One of two curved doors that slide round the back of a robot's cargo bay. 4,000 a year; one shape should serve left and right.
- Datum: the doors' upright axis, z = 0 at the leaf's foot, angles from the leaf's own middle.
- The leaf must cover ±28°, from z = 0 to 438.
- Guide rollers run in tracks above and below at radius 199, whose walls end at z = 445 and -3. Their M4 pins stand at ±22°, at foot and head.
- A toothed rack lies on the head, held by the upper two pins.
- A hollow rubber lip, 5 mm thick and 8.2 mm deep, is glued to the closing edge.
- Two 30 mm wheels carry the leaf on the lower track's floor, at z = -10.5. Their M4 pins point inward at ±11°, z = 4.5, and seat at radius 205.5.
- Pins bear on 12 mm washers.
- Between z = 21 and 421 the bay's liner ends at radius 204 and the outer shell begins at 212.
- Loads: 60 N along the travel at the closing edge; guests' hands.
- Visible when shut; wiped daily.

Between liner and shell there are 8 mm of radius, so the leaf is a plain curved skin: 3 mm thick, with its outside at 210, which leaves 2 mm outside and 3 mm inside. ABS moulds it with a clean visible face.

Stiffness and fixing come from a flange at foot and head, where there is room. Both are 3.4 mm thick at the pins and reach in to radius 192, which puts the whole 12 mm washer at radius 199 on plastic. They taper by 0.6° on the outer face and 0.7° on the inner to leave the mould, and their roots are rounded by 1.5 mm.

The wheels' pins need flat seats on a curved wall. Each gets a 12 mm boss, 4.6 mm thick, with two flat faces; the foot's flange is cut open there for the wheel. The pin holes point in different directions, so they are drilled in a jig, which saves slides in the mould. The leaf is symmetrical about its middle and fits either side.

The part in FreeCAD (millimetres):

```python
"""Door leaf."""

import math
import FreeCAD as App
import Part
from FreeCAD import Vector

SIDES = (-1, 1)
WALL = 3  # large mouldings
THIN_WALL = 2.5  # small mouldings
WALL_ROOT = WALL / 2
PLATE = 4  # decks: a full diameter of thread for M4
FLOOR_Z = 275
FLOOR_TOP = FLOOR_Z + PLATE
DOOR_R = 210
DOOR_FOOT = 292
DOOR_H = 438
DOOR_HALF = 28
DOOR_FLANGE_R = 192
DOOR_FLANGE_T = 3.5
ROLLER_R = 199
ROLLER_SPREAD = 22
DOOR_WHEEL = (30, 3)
DOOR_WHEEL_SPREAD = 11
DOOR_WHEEL_Z = FLOOR_TOP + THIN_WALL + DOOR_WHEEL[0] / 2
PIN_WASHER, WHEEL_BOSS = (12, 4.3, 1), (DOOR_R - 4.5, 4.6)  # an ISO 7093 washer under each pin's shoulder and nut, which takes 0.8 N m; radius and length of a wheel pin's boss
LEAF_SEAT = 0.1


def polar(r, angle):
    return r * math.sin(math.radians(angle)), r * math.cos(math.radians(angle))


def swept(profile, half, roots=()):
    """A section of radius and height, turned about the doors' axis by half to each side of +y. The corners named as roots are rounded."""
    points = [Vector(*polar(r, half), z) for r, z in profile]
    section = Part.Face(Part.makePolygon(points + points[:1]))
    piece = section.revolve(Vector(0, 0, 0), Vector(0, 0, 1), 2 * half)
    edges = [
        e for e in piece.Edges
        if isinstance(e.Curve, Part.Circle)
        and any(math.hypot(e.Curve.Radius - r, e.Curve.Center.z - z) < 0.01 for r, z in roots)
    ]
    return piece.makeFillet(WALL_ROOT, edges) if edges else piece


PINS = [polar(ROLLER_R, s * ROLLER_SPREAD) for s in SIDES]
FLANGE_LEAN = math.tan(math.radians(0.6))
WHEEL_SEATS = [
    App.Placement(Vector(0, 0, 0), App.Rotation(Vector(0, 0, 1), -s * DOOR_WHEEL_SPREAD))
    * App.Placement(Vector(0, WHEEL_BOSS[0], DOOR_WHEEL_Z - DOOR_FOOT), App.Rotation(Vector(1, 0, 0), 90))
    for s in SIDES
]


def leaf_blank():
    """The door leaf as moulded: a curved skin with a flange at foot and head."""
    inner, root, tip = DOOR_R - WALL, (DOOR_R - ROLLER_R) * FLANGE_LEAN, (ROLLER_R - DOOR_FLANGE_R) * FLANGE_LEAN
    foot = [(inner, DOOR_FLANGE_T + root), (DOOR_FLANGE_R, DOOR_FLANGE_T - tip), (DOOR_FLANGE_R, LEAF_SEAT + tip), (DOOR_R, LEAF_SEAT - root)]
    leaf = swept(foot + [(r, DOOR_H - z) for r, z in reversed(foot)], DOOR_HALF, [foot[0], (inner, DOOR_H - foot[0][1])])

    # the foot's flange is open for the wheels
    depth = DOOR_FLANGE_T + WALL_ROOT + 2
    width, length = DOOR_WHEEL[0] + 8, 50
    far = width / 2 - length / math.tan(math.radians(88))
    outline = [(-width / 2, -length / 2), (width / 2, -length / 2), (far, length / 2), (-far, length / 2)]
    for seat in WHEEL_SEATS:
        points = [Vector(seat.Base.x + x, seat.Base.y + y, -1) for x, y in outline]
        opening = Part.Face(Part.makePolygon(points + points[:1])).extrude(Vector(0, 0, depth))
        leaf = leaf.cut(opening.common(Part.makeCylinder(inner, depth, Vector(0, 0, -1))))
    leaf = leaf.removeSplitter()

    for seat in WHEEL_SEATS:  # a boss with two flat faces, drawn along the mould's pull
        rims = []
        for shift, grow in ((0, 0), (WHEEL_BOSS[1] / math.cos(math.radians(DOOR_WHEEL_SPREAD)), 0.1)):
            rim = Part.Wire(Part.makeCircle(PIN_WASHER[0] / 2 + grow))
            rim.Placement = App.Placement(seat.Base + Vector(0, shift, 0), seat.Rotation)
            rims.append(rim)
        leaf = leaf.fuse(Part.makeLoft(rims, True))
    return leaf.removeSplitter()


leaf = leaf_blank()
for x, y in PINS:
    leaf = leaf.cut(Part.makeCylinder(4.1 / 2, 2 * DOOR_H, Vector(x, y, -DOOR_H / 2)))
for seat in WHEEL_SEATS:
    leaf = leaf.cut(Part.makeCylinder(4.1 / 2, 2 * WALL, seat.Base, seat.Rotation.multVec(Vector(0, 0, -1))))

result = leaf
Part.show(result)
```
